Thirteen leads of 4 to 5 mm and a 2.5 mm earth wire rise through the hollow base joint of a robot arm, and this part keeps them off the reducer's input shaft, which spins round them at about 3,300 rpm. It is fixed to the turntable's floor, which has a 34.2 mm hole and three M3 threads on a 44 mm circle, and it turns ±165° with it; screw heads round about leave 63 mm free on that floor. Measured down from the floor, the spinning bore is at least 36 mm wide and runs from 11 to 88 mm. The room is dry but may hold traces of grease, and 400 are needed a year.

The leads need a smooth, still wall inside a spinning one. I turn it from acetal rod, which slides easily on the leads and does not conduct.

The tube is 34 mm outside, which leaves 1 mm all round to the shaft, and 29 mm inside. The leads fill about 29% of that bore, so they can twist. It reaches 100 mm below the floor, 12 mm past the end of the spinning bore, so the leads cannot touch its edge where they spread.

A 54 mm flange, 3 mm thick, lies on the floor inside the ring of screw heads. It has three 3.4 mm holes on the 44 mm circle, drilled in a jig. Both mouths of the bore are bevelled by 0.5 mm, so that no sharp corner meets a moving lead.

CAD program (OpenSCAD, mm):

```openscad
// J1 guard tube.

$fn = 96;

lead_in = 0.5;
clearance = 3.4;  // M3
outside = 34;
inside = 29;
flange = 54;
pcd = 44;
length = 100;
tube_flange_t = 3;
eps = 0.01;

// The half section of the tube. Outer corners get a lead-in.
module section() {
    ri = inside / 2;
    ro = outside / 2;
    rf = flange / 2;
    c = lead_in;
    polygon([
        [ri + c, -length],
        [ro - c, -length],
        [ro, -length + c],
        [ro, 0],
        [rf - c, 0],
        [rf, c],
        [rf, tube_flange_t - c],
        [rf - c, tube_flange_t],
        [ri + c, tube_flange_t],
        [ri, tube_flange_t - c],
        [ri, -length + c]
    ]);
}

// Clearance holes on the flange's bolt circle
module screws(count = 3) {
    for (k = [0 : count - 1])
        rotate([0, 0, 360 * k / count])
            translate([pcd / 2, 0, -eps])
                cylinder(d = clearance, h = tube_flange_t + 2 * eps);
}

difference() {
    rotate_extrude() section();
    screws();
}
```
